- Front and top skin of a robot's cat head, lit from inside by a 6 W bar; the face should glow. Datum: middle of the head frame's front top edge.
- The frame is 400 mm wide and 290 mm deep, and that edge is rounded 1.5 mm.
- The side panels and the rear cover are 1 mm thick, and their edges should be hidden from front and top.
- This skin and the side panels are stuck to the frame with elastic double-sided tape, 1 mm thick; the rear cover is screwed on without tape.
- The torso's top lies 339 mm below the datum; leave a neck gap of about 40 mm.
- Two eye discs, 84 and 120 mm, are stuck on 86 mm left and right, 152 mm down.
- Each ear takes three 2.9 mm tapping screws from below: 60 and 124 mm to the side at 46 mm back, and 92 mm to the side at 130 mm back.
- People touch it. 3 needed a year.

A glowing face that people touch calls for a translucent sheet that doesn't crack: 1 mm yellow polycarbonate. I make face and crown from one blank, folded hot over a form, so no seam shows at the brow. The blank is cut on the router, since a laser chars polycarbonate, and its edges and corners are scraped smooth for the hands that touch them.

The fold has a 1.5 mm inside radius, the same as the frame's edge, so the sheet lies flat on the tape on both faces. To hide its neighbours' edges, the skin has to allow for the tape. On their tape the side panels measure 404 mm over their outer faces, so the skin is 404 mm wide; 402 mm, for the frame and two sheets alone, would leave 1 mm in sight on each side. The tape also holds the face 1 mm forward, so the crown reaches 292 mm back from the inside of the face; 291 mm would end 1 mm short of the rear cover's outer face. The ears' holes come forward too, so they lie 47 and 131 mm from the inside of the face; at 46 and 130 mm they would end up only 45 and 129 mm behind the datum. On its tape the face ends 298 mm below the frame's top, which leaves a neck gap of 41 mm.

The eyes are stuck on the surface, so the face has no cut-outs. The only holes are six of 3.4 mm in the crown, which give the ears' 2.9 mm screws 0.5 mm of play.

The model, in CadQuery:

```python
"""Face panel. Face and crown, folded over the brow. y is up, z forward; with the tape between, the brief's datum lies at x = 0, y = 1156, z = -1."""

import cadquery as cq

CLEAR = {3: 3.4, 4: 4.5, 5: 5.5}  # clearance holes, ISO 273 medium
THIN_PLATE = 2
PANEL = 1
TAPE = 1  # between the frame and this skin, and under the side panels
STAND_OFF = THIN_PLATE  # EAR_Y counts from a plane so far in front of the frame
PROFILE = 20
PROFILE_CORNER = 1.5
HALF = PROFILE / 2
FRAME_W = 400
HEAD_D = 290
CROWN_Z = 1147
SKIN_W = FRAME_W + 2 * (TAPE + PANEL)  # over the side panels on their tape
CHIN_Z = 858
BROW_Z = CROWN_Z + HALF
BROW_RADIUS = PROFILE_CORNER  # inside the fold from face to crown
EAR_X = 92
EAR_Y = 38
EAR_SCREWS = [(-32, 10), (32, 10), (0, 94)]

CROWN_D = TAPE + HEAD_D + PANEL  # from the inside of the face to the rear cover's outer face
CROWN_HOLES = [(side * EAR_X + x, TAPE + EAR_Y + y - STAND_OFF) for side in (-1, 1) for x, y in EAR_SCREWS]  # across, and back from the inside of the face

section = (
    cq.Workplane("YZ")
    .moveTo(CHIN_Z, 0)
    .lineTo(BROW_Z - BROW_RADIUS, 0)
    .tangentArcPoint((BROW_Z, -BROW_RADIUS), relative=False)
    .lineTo(BROW_Z, -CROWN_D)
    .lineTo(BROW_Z + PANEL, -CROWN_D)
    .lineTo(BROW_Z + PANEL, -BROW_RADIUS)
    .tangentArcPoint((BROW_Z - BROW_RADIUS, PANEL), relative=False)
    .lineTo(CHIN_Z, PANEL)
    .close()
)
face = (
    section.extrude(SKIN_W / 2, both=True)
    .copyWorkplane(cq.Workplane("ZX", origin=(0, BROW_Z + PANEL, 0)))
    .pushPoints([(-back, x) for x, back in CROWN_HOLES])
    .hole(CLEAR[3], 2 * PANEL)
)

result = face
```
